- The dry housing for battery and electronics in an underwater drone that must float: every gram counts. 15 bar outside.
- Datum: the front end face; the rear face is at 204 mm.
- End caps: spigots 75.85 across and 14 long, each with two 72 x 2 O-rings in 72.9 grooves; flanges 85 across; six M2 screws on an 80.8 circle. They must come out again.
- Contents ride on two rubber cradles, 74.9 across and 10 long, at 43 and 131, and slide in from the rear.
- Tether socket on top at 131: M16 stem with a flat 7.1 from its centre, 21 mm flange and seal inside, 19 mm nut outside. It pulls outward with 1,000 N.
- An identical socket at 25, underneath, turned 30 degrees to the right as seen from the front.
- Relief valve, M10 x 1, underneath at 181.
- Salt water; a zinc anode sits on the rear cap, and the cap screws bond caps and tube to it.
- 2,000 a year.

I start from drawn 6061 tube, 85 mm outside with a 75 mm bore, and turn away what the pressure does not need. Between the two sockets, and between the tether's socket and the valve, the bore opens to 81 mm. The 2 mm wall left there sees 1.5 x 41.5 / 2 = 31 MPa, and the two reliefs save about 190 g. Their ends are chamfered, so the cradles slide over them.

The ends are bored to 76 mm, which squeezes the O-rings about 22%. Six M2 holes at each end sit in the 4.5 mm wall. Milled steps in the end faces let two blades lever a cap out.

Each socket gets a flat seat inside and another outside, with 2.9 mm between them. The inner flange pulls against that land: 1,000 N sheared round the 21 mm flange is 5 MPa. The hole has a flat, so the socket cannot turn under its nut. The valve's thread lies in full wall, 4 mm deep below its flat. Anodising covers the tube, seal faces included. Where it is scratched, the stainless sockets and screws would make the aluminium pit, so the tube needs the zinc anode too. The cap screws carry the anode's current: the M2 holes are tapped after anodising, so that their threads are bare, and the screws go in with conducting zinc paste.

The model, in CadQuery:

```python
"""Pressure tube. Its z runs aft, with the front end face at z = -142; its -y is up, and its x points right as seen from the front."""

import math
import cadquery as cq

SOCKET_Y, SOCKET_THREAD = -11, 16  # tether socket, M16 x 1
TUBE_Y, TUBE_D, TUBE_BORE, SEAL_BORE = (-142, 62), 85, 75, 76
RELIEFS, RELIEF_BORE = [(-96, -23), (1, 28.5)], 81  # the wall is thinned between the sockets; it bears 15 bar at 31 MPa
RELIEF_RAMP = (RELIEF_BORE - TUBE_BORE) / 2  # each relief ends in chamfers, up which the battery's cradles slide
CAP_PRISE = (1.5, 2)  # steps in the tube's ends, by which two blades lever a cap out: length, depth
SPIGOT_L = 14
CAP_SCREW_R = 40.4
CAP_SCREWS = 6
SOCKET_FLAT, SOCKET_FLAT_D, SOCKET_SEAT, SOCKET_SEAT_D = 41, 27, 38.1, 21.5
SOCKET_KEY = 7.1
ACCESSORY_Y = -117
ACCESSORY_TURN = 30
VALVE_Y = 39
VALVE_FLAT = 41.5
VALVE_FLAT_D = 18
VALVE_THREAD = 10
CAP_TAP = (2, 0.4, 7, 8)
SIDES = (-1, 1)


def turned(points):
    """A solid of revolution about z through (radius, z)."""
    return cq.Workplane("XZ").polyline(points).close().revolve(360, (0, 0, 0), (0, 1, 0))


def polar(radius, degrees):
    return radius * math.cos(math.radians(degrees)), radius * math.sin(math.radians(degrees))


def blind_tap(tap):
    """A tapped hole that runs down from the origin, and ends in the drill's point."""
    d, pitch, thread, drilled = tap
    core = (d - pitch) / 2
    return turned([(0, 1), (d / 2, 1), (d / 2, -thread), (core, -thread), (core, -drilled), (0, -drilled - 0.6 * core)])


def tube_contours():
    (y0, y1), r, bore, seal, seat = TUBE_Y, TUBE_D / 2, TUBE_BORE / 2, SEAL_BORE / 2, SPIGOT_L + 1
    outside = [(r - 0.3, y0), (r, y0 + 0.3), (r, y1 - 0.3), (r - 0.3, y1)]
    relief = [point for a, b in RELIEFS for point in ((bore, a), (RELIEF_BORE / 2, a + RELIEF_RAMP), (RELIEF_BORE / 2, b - RELIEF_RAMP), (bore, b))]
    inside = [(seal + 0.5, y0), (seal, y0 + 1.5), (seal, y0 + seat), (bore, y0 + seat + 1), *relief, (bore, y1 - seat - 1),
              (seal, y1 - seat), (seal, y1 - 1.5), (seal + 0.5, y1)]
    return outside, inside


def on_tube(way, y, radius, turn=0):
    """A workplane on top of the tube (way -1) or under it (way 1) and turned to the right, in the tube's coordinates; its x points aft."""
    x_out, y_out = polar(1, way * (90 - turn))
    return cq.Workplane(cq.Plane((x_out * radius, y_out * radius, y), (0, 0, 1), (x_out, y_out, 0)))


wall = (TUBE_D - TUBE_BORE) / 2
outside, inside = tube_contours()
tube = turned([*outside, *inside[::-1]])

key_r, key_x = SOCKET_THREAD / 2 + 0.1, -SOCKET_KEY - 0.1
key_y = math.sqrt(key_r ** 2 - key_x ** 2)
for way, y, turn in ((-1, SOCKET_Y, 0), (1, ACCESSORY_Y, ACCESSORY_TURN)):
    tube = tube.cut(on_tube(way, y, SOCKET_FLAT, turn).circle(SOCKET_FLAT_D / 2).extrude(wall))
    tube = tube.cut(on_tube(way, y, SOCKET_SEAT - wall, turn).circle(SOCKET_SEAT_D / 2).extrude(wall))
    tube = tube.cut(
        on_tube(way, y, SOCKET_FLAT, turn)
        .moveTo(key_x, -key_y)
        .threePointArc((key_r, 0), (key_x, key_y))
        .close()
        .extrude(-wall)
    )

tube = tube.cut(on_tube(1, VALVE_Y, VALVE_FLAT).circle(VALVE_FLAT_D / 2).extrude(wall))
tube = tube.cut(on_tube(1, VALVE_Y, VALVE_FLAT).circle(VALVE_THREAD / 2).extrude(1.5 * wall, both=True))

for way in SIDES:
    for y in TUBE_Y:
        tube = tube.cut(on_tube(way, y, TUBE_D / 2 - CAP_PRISE[1]).rect(2 * CAP_PRISE[0], TUBE_D).extrude(wall))

tap = blind_tap(CAP_TAP).val()
for z, way in zip(TUBE_Y, SIDES):
    tube = tube.cut(
        cq.Workplane(cq.Plane((0, 0, z), (1, 0, 0), (0, 0, way)))
        .polarArray(CAP_SCREW_R, 0, 360, CAP_SCREWS)
        .eachpoint(lambda spot: tap.moved(spot), True)
    )

result = tube
```
